Three wires run down the middle of a robot's hollow upper arm. When the arm moves they would slap and chafe on the metal, so something has to keep them central at each end.

- It sits in a fitting with an 81 mm bore, at least 50 mm long, and is bonded there. Only the first 14.5 mm from the end where it goes in is smooth; just behind, the tips of four M5 screws stand 0.3 mm out of the wall.
- The wires lie side by side, each 4.2 mm, 13 mm wide together. They must be free to turn and slide a little.
- During assembly a plug 20 mm across its corners is pushed through.
- No load beyond the wires' own weight and shaking. Dry inside.
- Two per robot, so 800 a year.

The only jobs are to fill a bore and to be soft on insulation, which a plain foam ring does. It is cut from sheet on a steel-rule die, so the shape must be flat with straight edges.

Its outside is 82 mm, 1 mm over the fitting's bore, so it stays put while the adhesive sets. The 14 mm hole leaves the 13 mm row of wires free to turn. The 20 mm plug is larger than the hole, and the foam has to give way as it passes; a rigid disc would have to be split or have a hole too big to centre the wires. This push should be tried with the real plug.

A thickness of 12 mm gives a wide bonded edge against the bore, and fits in the 14.5 mm ahead of the screws.

The part in build123d (millimetres):

```python
"""Upper arm guide."""

import math
from types import SimpleNamespace as Sizes
from build123d import *

UPPER_ARM = 806  # J2 to J3
SINK_UNDER = 0.3  # a countersunk head lies this far under a round face
O_RING = Sizes(d=2, groove=2.7, deep=1.5, nose=4.5, step=1, lead_in=0.7)  # on a spigot's nose, which is stepped down so that the ring clears the screw holes


def socket(d, bore, row, wall, m, screw, count, band, pin):
    """A sealed spigot in a socket. A row of radial screws under a cover band clamps the two together; in one of its places a pin in a slot only clocks them"""
    return Sizes(d=d, bore=bore, row=row, pilot=row + m, nose=bore - 2 * O_RING.step, long=row + m + O_RING.nose, inside=bore - 2 * wall, m=m, screw=screw, count=count,
                 band_wide=2 * row - 0.5, seat_r=d / 2 - band, head_r=d / 2 - band - SINK_UNDER, pin=pin, slot_deep=row + (pin + 1) / 2)


SHOULDER_SOCKET = socket(d=178, bore=160, row=12, wall=12, m=8, screw=20, count=24, band=1.5, pin=8)
ARM_SOCKET = socket(d=146, bore=130, row=11.5, wall=12, m=8, screw=20, count=18, band=1.5, pin=6)
LARGE_SHELL = Sizes(name="Large", d=210, wall=5, rim=114, top=140, waist=72, chin=92, mouth=92, nose=190, face=132, branch=SHOULDER_SOCKET, blend=3, edge=10, ribs=40, m=4)
MEDIUM_SHELL = Sizes(name="Medium", d=180, wall=5, rim=83, top=109, waist=80, chin=86, mouth=86, nose=170, face=117, branch=ARM_SOCKET, blend=4, edge=13, ribs=36, m=4)
LAP_WALL = 7
GUIDE = Sizes(thick=12, squeeze=1)  # a foam ring in each fitting keeps the harness off the tube's wall
UPPER_TUBE = Sizes(d=105, wall=5, m=5, screw=12, guide=14)
SHOULDER_FLARE = Sizes(socket=SHOULDER_SOCKET, tube=UPPER_TUBE, collar=4, long=50, hollow=3)
ARM_FLARE = Sizes(socket=ARM_SOCKET, tube=UPPER_TUBE, collar=2, long=27, hollow=1.5)
UPPER_TUBE.long = UPPER_ARM - LARGE_SHELL.face - MEDIUM_SHELL.face - SHOULDER_FLARE.long - ARM_FLARE.long
ARC = "arc"


def corners(points):
    """A closed outline. A third number chamfers that corner; ARC marks the middle of an arc."""
    out = []
    for k, p in enumerate(points):
        if len(p) == 3 and p[2] != ARC:
            for q in (points[k - 1], points[(k + 1) % len(points)]):
                t = p[2] / math.dist(p[:2], q[:2])
                out.append((p[0] + (q[0] - p[0]) * t, p[1] + (q[1] - p[1]) * t))
        else:
            out.append(p)
    return out


def section(points):
    """The half section (r, z) of a round piece."""
    loop = corners(points)
    with BuildSketch(Plane.XZ) as sketch:
        with BuildLine():
            for a, b, c in zip(loop, loop[1:] + loop[:1], loop[2:] + loop[:2]):
                if len(b) == 3:
                    ThreePointArc(a, b[:2], c)
                elif len(a) == 2:
                    Line(a, b)
        make_face()
    return sketch.sketch


def ring(inner, outer, z0, z1):
    return [(inner / 2, z0), (outer / 2, z0), (outer / 2, z1), (inner / 2, z1)]


def guide_sizes(t):
    return t.guide, t.d - 2 * (t.wall + LAP_WALL) + GUIDE.squeeze


t = UPPER_TUBE

with BuildPart() as guide:
    revolve(section(ring(*guide_sizes(t), 0, GUIDE.thick)), Axis.Z)

result = guide.part
```
